A 100 A power module has one of these conductors at each end, joining a copper island to a busbar. Heights count from the heat sink; outward is from the M5 screw's axis to the module's end.

- Island, for soldering: top at 3.98 mm, 0.5 to 7 mm outward, 26 mm wide. Bond wires inward reach 6.6 mm.
- Hood, lowered after soldering: slot 13.6 x 1.2 mm, centred 6 mm outward; flats below at 21.5 mm, 7.5 to 10.2 mm to either side; ridge at 29.5 mm, 3.1 to 4.2 mm outward, 9 mm² flat.
- M5 nut, 8 mm across flats, dropped in last from above; upward pull 5,000 N.
- Busbar face 29.5 to 31 mm high; next terminal's pad 16.5 mm inward, needing 9 mm of air; at one end its foot, in the gel, comes to 7.5 mm inward.
- Busbar force ±100 N, kept off the solder; height errors 0.15 mm.
- Closed cabinet; gel to 15 mm.
- 400,000 a year.

The nut goes in last from above, so the strip stands upright in the slot until its top is folded over it. It is 13 x 1 mm half-hard copper from a progressive die, nickel plated.

Shoulders 20 mm across, with rounded corners, bear under the hood on 2 × 2 × 1 = 4 mm²: 100/4 = 25 MPa on a level pull. The ridge takes a push at 100/9 = 11 MPa. An S-bend above the foot flexes with height errors, sparing the solder. It clears the bond wires by 1.9 mm and the next terminal's foot by 7.5 − 5.5 = 2 mm, and tops out at 14 mm, under the gel.

The 13 mm square pad leaves 16.5 − 6.5 = 10 mm of air. Its hole is 5.5 mm. One of 6.5 mm would forgive folding errors but leave the nut 17 mm² at most: 5,000/17 = 290 MPa, above yield. A standard nut's face may be only 6.9 mm across, which would leave 4.2 mm²: at 5,000/4.2 = 1,190 MPa the nut would pull into the hole. The 5.5 mm hole gives the screw 0.25 mm all round, but the slot lets the strip stray 0.3 mm sideways, so a pin in the folding tool centres the hole on the nut. The nut's countersink may be 5.75 mm wide, which leaves 11.4 to 26.5 mm², or 440 to 190 MPa, so the smallest faces will still bed into the copper. If the bar can tilt, a pull also bends the fold at 100 × 6/(13 × 1²/6) = 277 MPa. Both need testing.

The model, in OpenSCAD:

```openscad
/* End terminal. */

$fn = 96;
EPS = 0.01;

LENGTH = 94;
BASE_T = 3;
GROOVE_Z = 23;
WALL = 1.5;
BOSS_Z = GROOVE_Z - WALL;
FOIL_T = 0.3;
TILE_T = 0.38;
TILE_Z = BASE_T + FOIL_T;
FOIL_Z = TILE_Z + TILE_T;
COPPER_Z = FOIL_Z + FOIL_T;
STRIP_T = 1;
BEND = 1.2;  // inside radius of all bent strip, in thicknesses: the bends lie along the rolling direction
PAD = 13;
PAD_HOLE = 5.5;  // close round the M5 screw, to leave the nut a face to bear on
PAD_R = 1.2;
PAD_Z = 30.5;
LEG = (PAD - STRIP_T) / 2;
FOOT_L = 5;
END_HEEL = 7.5;
// S-bend between foot and leg
LOOP_Y = -5;
LOW_ARM_Z = 9;
HIGH_ARM_Z = 13.5;
// shoulders that bear under the slot's sleeve
STOP_W = 20;
STOP_H = 4.5;
STOP_R = 0.5;

function unit(v) = v / norm(v);
function left_of(v) = [-v[1], v[0]];

// One side of a strip along a middle line with square bends: side is 1 for left, -1 for right.
function strip_side(points, thickness, side) =
    let (
        last = len(points) - 1,
        r = (BEND + 0.5) * thickness,
        steps = $fn / 4,
        start = left_of(unit(points[1] - points[0])),
        end = left_of(unit(points[last] - points[last - 1]))
    )
    [
        points[0] + side * thickness / 2 * start,
        for (i = [1 : last - 1])
            let (
                a = unit(points[i] - points[i - 1]),
                b = unit(points[i + 1] - points[i]),
                turn = sign(a[0] * b[1] - a[1] * b[0]),
                centre = points[i] + r * (b - a),
                side_r = r - side * turn * thickness / 2
            )
            for (k = [0 : steps])
                let (t = 90 * k / steps)
                centre + side_r * (a * sin(t) - b * cos(t)),
        points[last] + side * thickness / 2 * end
    ];

function reversed(list) = [for (i = [len(list) - 1 : -1 : 0]) list[i]];

// Strip bent along a middle line.
module bent_strip(points, thickness, width) {
    rotate([90, 0, 90])
        linear_extrude(width, center = true)
            polygon(concat(strip_side(points, thickness, -1),
                           reversed(strip_side(points, thickness, 1))));
}

// Corners (y, z) of a terminal's middle line: foot, S-bend that takes up expansion and tolerance, leg, pad.
function terminal_path(heel) =
    let (foot_z = COPPER_Z + STRIP_T / 2, pad_z = PAD_Z - STRIP_T / 2)
    [[heel - FOOT_L, foot_z], [heel, foot_z], [heel, LOW_ARM_Z], [LOOP_Y, LOW_ARM_Z], [LOOP_Y, HIGH_ARM_Z],
     [LEG, HIGH_ARM_Z], [LEG, pad_z], [-PAD / 2, pad_z]];

// Front view of a terminal, with its shoulders; it runs past the strip at top and bottom.
module terminal_outline() {
    offset(r = -STOP_R) offset(r = 2 * STOP_R) offset(delta = -STOP_R) {
        translate([-PAD / 2, 0])
            square([PAD, PAD_Z + STRIP_T]);
        translate([-STOP_W / 2, BOSS_Z - STOP_H])
            square([STOP_W, STOP_H]);
    }
}

// Cutter that rounds both corners of a strip end that faces -y.
module end_corners(y, z) {
    for (side = [0, 1])
        mirror([side, 0, 0])
            translate([PAD / 2 - PAD_R, y, z - EPS])
                linear_extrude(STRIP_T + 2 * EPS)
                    difference() {
                        translate([0, -EPS])
                            square(PAD_R + EPS);
                        translate([0, PAD_R])
                            circle(PAD_R);
                    }
}

heel = END_HEEL;

difference() {
    intersection() {
        rotate([90, 0, 0])
            linear_extrude(2 * PAD, center = true)
                terminal_outline();
        bent_strip(terminal_path(heel), STRIP_T, LENGTH);
    }
    end_corners(-PAD / 2, PAD_Z - STRIP_T);
    end_corners(heel - FOOT_L, COPPER_Z);
    translate([0, 0, PAD_Z - STRIP_T - EPS])
        cylinder(h = STRIP_T + 2 * EPS, r = PAD_HOLE / 2);
}
```
